Three pads, spaced out along a gantry beam, carry a linear axis; that means 180 pads a year. The axis must stay straight when it is screwed down.

Datum: the beam's centre line for x, the row of beam screws for y.
- Beam, below: 60 wide. M6 screws come up through it at x ±15, y 0 and end 5.5 above its top.
- Axis, above: base 60 wide, centred at x -7. M4 threads, 8 deep, at x -32 and 18, y 43.
- The axis is put on the beam with its pads already attached, and nothing may stand out between pad and beam.

An arm overhangs to the right. In the worst position one pad takes its whole moment, about 45 N m. The room is dry.

The M6 screws end 5.5 mm above the beam, so a short thread must take both their tightening and the arm's moment. I choose stainless 303 rather than aluminium and mill the pad from flat bar.

It is 69 x 80 mm and 6 thick. Both sides are faced, so that three pads of equal thickness keep the axis straight.

Two M6 threads go right through at x ±15. If the pad tips about the beam's right edge, the left screw has a lever of 45 mm and carries 45 N m / 45 mm = 1,000 N. Over a thread cylinder of about π x 5 x 5.5 = 86 mm² that is 12 MPa. Tightening pulls harder, with about 6,000 N for a stainless M6 screw. Even if both are simply added, 7,000 N / 86 mm² = 81 MPa, and a thread in 303 shears off only at about 0.6 x 500 = 300 MPa.

The M4 screws go up into the axis from below. Their holes are countersunk 2.2 mm deep, so the heads lie flush on the beam side and 3.8 mm of steel remains above the cone.

CAD program (build123d, mm):

```python
"""Module pad.

x counts from the beam's centre line and z from the beam's top, but y from the pad's edge: the row of beam screws lies at y 12.
"""

import math
from types import SimpleNamespace as Sizes
from build123d import *

RIGHT = (1, 0, 0)
BACK = (0, 1, 0)
UP = (0, 0, 1)
SIDES = (-1, 1)
CUT = Mode.SUBTRACT
CLEAR = {2.5: 2.9, 3: 3.4, 4: 4.5, 5: 5.5, 6: 6.6, 8: 9}
SERIES_30 = Sizes(cell=30, mouth=8.2, lip=2.2, room=16.5, depth=9, web=1.4, core=6.8, bolt=6, nut=16)
CELL = SERIES_30.cell
CORES = (-CELL / 2, CELL / 2)
BEAM_TOP = 968
WIDE = Sizes(
    name="Wide", half=30, shoulder=28.5, ledge=24, top=46, high=50, table=56, cover=40, throat=20, lip=17, axis=31,
    ports=[(24, 36), (25, 16)], port_d=4, foot=25, block=24, collar=0, mount=49, mount_half=30, mount_high=61,
    screw=12, journal=8, fine=1, lock=(16, 13), stub=6, bearing=(8, 22, 7), floating=(8, 16, 5), clip=6, coupling=27, access=RIGHT,
    abutment=17, retainer=36, retainer_pcd=29, clamp=10, bumper=10.5,
    nut=22, nut_l=34, flange=37, flange_t=6, nut_bolt=4, nut_pcd=29, slider=60.4, slider_pitch=86, slider_holes=28, slider_screw=25,
    carriage=154, wings=124, passage=16, cap=22, taper=1, table_bolt=5, table_x=25.3, table_rows=(-50, 23, 41), dowel=4, dowel_at=-12, cover_bolt=10,
    frame=60, pilot=50, pcd=70, motor_bolt=5, motor_flange=8, shaft=14, shaft_l=30)
PAD_T = 6
PAD_L = 80
PAD_BOLT = 12
PAD_SCREW = 55
X_AT = Vector(-7, 152, BEAM_TOP + PAD_T)


def facing(point, way, along=None):
    """A place whose z points that way, and whose x lies along."""
    return Plane(point, x_dir=along, z_dir=way).location


def outline(points):
    """A sketch through (u, v) or (u, v, corner radius)."""
    with BuildSketch() as sketch:
        Polygon(*[p[:2] for p in points], align=None)
        for radius in sorted({p[2] for p in points if len(p) > 2}):
            corners = [p[:2] for p in points if p[2:] == (radius,)]
            fillet([v for v in sketch.vertices() if any(math.dist((v.X, v.Y), c) < 1e-4 for c in corners)], radius)
    return sketch.sketch


def oblong(u, v, radius):
    return outline([(u[0], v[0], radius), (u[1], v[0], radius), (u[1], v[1], radius), (u[0], v[1], radius)])


def prism(sketch, axis, span, mode=Mode.ADD):
    """Extrudes a sketch in (y, z), (x, z) or (x, y) along the remaining axis."""
    plane, way = {"x": (Plane.YZ, RIGHT), "y": (Plane.XZ, BACK), "z": (Plane.XY, UP)}[axis]
    extrude(Pos(Vector(way) * min(span)) * plane.location * sketch, amount=abs(span[1] - span[0]), dir=way, mode=mode)


def bosses(spots, way, d, length, mode=Mode.ADD):
    with Locations(*[facing(spot, way) for spot in spots]):
        Cylinder(d / 2, length, align=(Align.CENTER, Align.CENTER, Align.MIN), mode=mode)


def holes(spots, way, d, depth):
    bosses(spots, way, d, depth, CUT)


def countersunk(spots, way, d, depth):
    holes(spots, way, CLEAR[d], depth)
    with Locations(*[facing(spot, way) for spot in spots]):
        Cone(1.12 * d, d / 2, 0.62 * d, align=(Align.CENTER, Align.CENTER, Align.MIN), mode=CUT)


with BuildPart() as pad:
    prism(oblong((X_AT.X - WIDE.half - 2, CELL), (0, PAD_L), 1), "z", (0, PAD_T))
    holes([(x, PAD_BOLT, 0) for x in CORES], UP, 6, PAD_T)
    countersunk([(X_AT.X + side * WIDE.foot, PAD_SCREW, 0) for side in SIDES], UP, 4, PAD_T)

result = pad.part
```
